- Job: take cooling water from a hose elbow and pass it into the cooling tube of a vacuum pump.
- Datums: the pump's axis, and the underside of its inlet flange, which is 185 mm across.
- The socket is fixed to the pump's barrel, a stainless 304 vacuum wall 120.65 mm outside. Its axis is radial, 21.7 mm below the flange.
- The stainless cooling tube, 7.94 mm outside, arrives level and square to that axis, with its centre 6 mm out from the barrel.
- The brass elbow has an R 1/4 thread that enters 8.5 mm, and up to 2 mm more while it is being aimed. Its hose leg is 16 mm wide, centred 12 mm beyond the socket's face, and reaches 29 mm from the socket's axis. It must turn full circle without touching the flange.
- Water: 1 L/min at 20 °C, up to 4 bar. It must not reach the barrel's wall.
- Yearly need: 200.

Length comes from the elbow. Pointed upward, its leg reaches past the flange's underside, so it has to pass outside the rim. With a 34 mm socket the leg's near side is 60.3 + 34 + 12 - 8 = 98.3 mm from the pump's axis, 5.8 mm clear of the 92.5 mm rim, and still 3.8 mm with the elbow 2 mm further in.

The socket is turned from 18 mm stainless 304 bar, which welds to the barrel and doesn't rust in water. One 11.8 mm drilling serves as thread core and water passage. It stops 1.5 mm short of the foot, and this floor keeps water off the vacuum wall and its weld. At 4 bar the floor sees about 0.75 x 0.4 MPa x (5.9 / 1.5)² = 4.6 MPa.

The G 1/4 thread is 11 mm deep, enough for the elbow's 8.5 mm and the 2 mm for aiming. The cross hole is 8.1 mm, which leaves 0.08 mm round the tube for braze.

The foot stays flat: on this barrel the gap at its edge is only 0.7 mm, which the weld fills.

The part in build123d (millimetres):

```python
"""Inlet socket. Origin at the centre of its foot, on the barrel; Z points straight out from the pump's axis, Y up to the flange, X to the cooling tube."""

from collections import namedtuple
from build123d import *

PIPE_D = 33.7
EDGE = 0.5
SIDE_HOLE_D = 8.1
SIDE_HOLE_Z = 6
Boss = namedtuple("Boss", "d length floor saddle_r thread pitch core tap_depth")
OUTLET = Boss(18, 24, 1.5, PIPE_D / 2, 13.16, 1.337, 11.8, 11)  # ISO 228 G 1/4
INLET = OUTLET._replace(length=34, saddle_r=0)  # its elbow turns clear of the inlet flange
UP = (Align.CENTER, Align.CENTER, Align.MIN)
DOWN = (Align.CENTER, Align.CENTER, Align.MAX)


def boss(size):
    with BuildPart() as part:
        Cylinder(size.d / 2, size.length, align=UP)
        chamfer(part.edges().sort_by(Axis.Z)[-1], EDGE)
        with Locations((0, 0, size.length)):
            CounterBoreHole(size.core / 2, size.thread / 2, size.tap_depth, size.length - size.floor)
        if size.saddle_r:  # the foot is coped to the wall
            Cylinder(size.d / 2, size.d / 2, align=DOWN)
            with Locations((0, 0, -size.saddle_r)):
                Cylinder(size.saddle_r, 2 * size.d, rotation=(90, 0, 0), mode=Mode.SUBTRACT)
    return part.part


size = INLET

with BuildPart() as socket:
    add(boss(size))
    with BuildSketch(Plane.YZ), Locations((0, SIDE_HOLE_Z)):
        Circle(SIDE_HOLE_D / 2)
    extrude(amount=size.d, mode=Mode.SUBTRACT)

result = socket.part
```
